Two SPA wedge belts run on this pulley at 1,450 rpm in dusty indoor air, each pulling sideways with 600 N in steady running, and it passes up to 60 N m between them and a split taper bush; 5,000 are needed a year, balanced to G 6.3. Measured from the face where the bush enters, the belts' centre planes lie at 10 and 25 mm, on a 100 mm pitch diameter with grooves to ISO 4183, and the bush's cone narrows from 57.15 mm at 8 degrees included over 25.4 mm. On a 54 mm circle, half in the bush, two opposite 3/8-16 BSW screws, 16 mm long, must each pull against the pulley with 12 kN to drive the bush in, and a quarter turn away a screw threaded in the bush needs a floor to push it out.

Belts and bush fix the outside and the seat, so the work lies in the iron between them. Grey cast iron takes the clamping pressure and cuts cleanly; a sand-cast ring is turned all over.

The 105.5 mm rim has two 34 degree grooves, 13.75 mm deep, with floors at 78 mm. The screw threads reach out to 63.5 mm. A front recess of 66 mm, cut down to the end of the seat, lets the tap run out and still leaves 6 mm of iron under the front groove. Its floor corner has a 2 mm radius.

The half threads run the full length of the seat. The push-off pocket is plain, 10 mm across to clear the screw, and 16 mm deep, one screw length; 9.4 mm of iron backs its floor.

That pocket unbalances the pulley, so two shallow 11 mm holes in the front face, roughly opposite, correct it to G 4.9. Countersinks at the screw holes and a 0.5 mm chamfer on the seat help the screws and bush to start.

The part in build123d (millimetres):

```python
"""Pulley. The axis is z, the back face lies at z = 0."""

from math import radians, tan
from build123d import *

PITCH_D = 100
PITCH_WIDTH = 11
PITCH_DEPTH = 2.75
GROOVE_DEPTH = 13.75  # the standard's depth
GROOVE_ANGLE = 34
GROOVE_PITCH = 15
GROOVE_EDGE = 10
GROOVES = 2
RIM_CHAMFER = 1
LIP_RADIUS = 0.5
SEAT_D = 57.15
SEAT_LENGTH = 25.4
SEAT_ANGLE = 8
SEAT_CHAMFER = 0.5  # lead-in for the bush
SCREW_CIRCLE = 54
SCREW_ANGLE = 240
SCREWS = 2  # the second lies opposite the first
THREAD_D = 9.525
JACK_D = 10  # plain pocket, on whose floor a screw pushes the bush out
JACK_DEPTH = 16  # one screw length
JACK_ANGLE = SCREW_ANGLE + 90
MOUTH_D = 11  # countersink that starts the screws
RECESS_D = 66
RECESS_CHAMFER = 1
RECESS_FILLET = 2
BALANCE_D = 11
BALANCE_DEPTH = 1
BALANCE_POINT = 118
BALANCE_CIRCLE = 84
BALANCE_ANGLES = (154, 176)
RIM_D = PITCH_D + 2 * PITCH_DEPTH
WIDTH = 2 * GROOVE_EDGE + (GROOVES - 1) * GROOVE_PITCH
GROOVE_PLACES = [GROOVE_EDGE + k * GROOVE_PITCH for k in range(GROOVES)]
FLANK_SLOPE = tan(radians(GROOVE_ANGLE / 2))
GROOVE_WIDTH = PITCH_WIDTH + 2 * PITCH_DEPTH * FLANK_SLOPE
SEAT_SLOPE = tan(radians(SEAT_ANGLE / 2))
SEAT_SMALL_D = SEAT_D - 2 * SEAT_LENGTH * SEAT_SLOPE
BALANCE_CONE = BALANCE_D / 2 / tan(radians(BALANCE_POINT / 2))


def corners(section, d, *heights):
    """The corners of a half section that lie on diameter d, at the given heights."""
    return [v for v in section.vertices() if any(abs(v.X - d / 2) + abs(v.Y - z) < 0.01 for z in heights)]


with BuildPart() as pulley:
    # Half section: bush seat, rim and recess, less the belt grooves
    with BuildSketch(Plane.XZ) as section:
        Polygon((SEAT_D / 2, 0), (RIM_D / 2, 0), (RIM_D / 2, WIDTH), (RECESS_D / 2, WIDTH),
                (RECESS_D / 2, SEAT_LENGTH), (SEAT_SMALL_D / 2, SEAT_LENGTH), align=None)
        with Locations([(RIM_D / 2, z) for z in GROOVE_PLACES]):
            Trapezoid(GROOVE_WIDTH, GROOVE_DEPTH, 90 - GROOVE_ANGLE / 2, rotation=90, align=(Align.CENTER, Align.MIN), mode=Mode.SUBTRACT)
        for z in GROOVE_PLACES:
            fillet(corners(section, RIM_D, z - GROOVE_WIDTH / 2, z + GROOVE_WIDTH / 2), LIP_RADIUS)
        chamfer(corners(section, RIM_D, 0, WIDTH), RIM_CHAMFER)
        chamfer(corners(section, RECESS_D, WIDTH), RECESS_CHAMFER)
        fillet(corners(section, RECESS_D, SEAT_LENGTH), RECESS_FILLET)
        chamfer(corners(section, SEAT_D, 0), SEAT_CHAMFER)
    revolve(axis=Axis.Z)

    # Half threads and jacking pocket, from the back face
    with PolarLocations(SCREW_CIRCLE / 2, SCREWS, SCREW_ANGLE), Locations(Rot(X=180)):
        CounterSinkHole(THREAD_D / 2, MOUTH_D / 2, counter_sink_angle=90)
    with PolarLocations(SCREW_CIRCLE / 2, 1, JACK_ANGLE), Locations(Rot(X=180)):
        CounterSinkHole(JACK_D / 2, MOUTH_D / 2, JACK_DEPTH, counter_sink_angle=90)

    # Balancing holes
    for angle in BALANCE_ANGLES:
        with Locations((0, 0, WIDTH)), PolarLocations(BALANCE_CIRCLE / 2, 1, angle):
            Hole(BALANCE_D / 2, BALANCE_DEPTH)
            with Locations((0, 0, -BALANCE_DEPTH)):
                Cone(0, BALANCE_D / 2, BALANCE_CONE, align=(Align.CENTER, Align.CENTER, Align.MAX), mode=Mode.SUBTRACT)

result = pulley.part
```
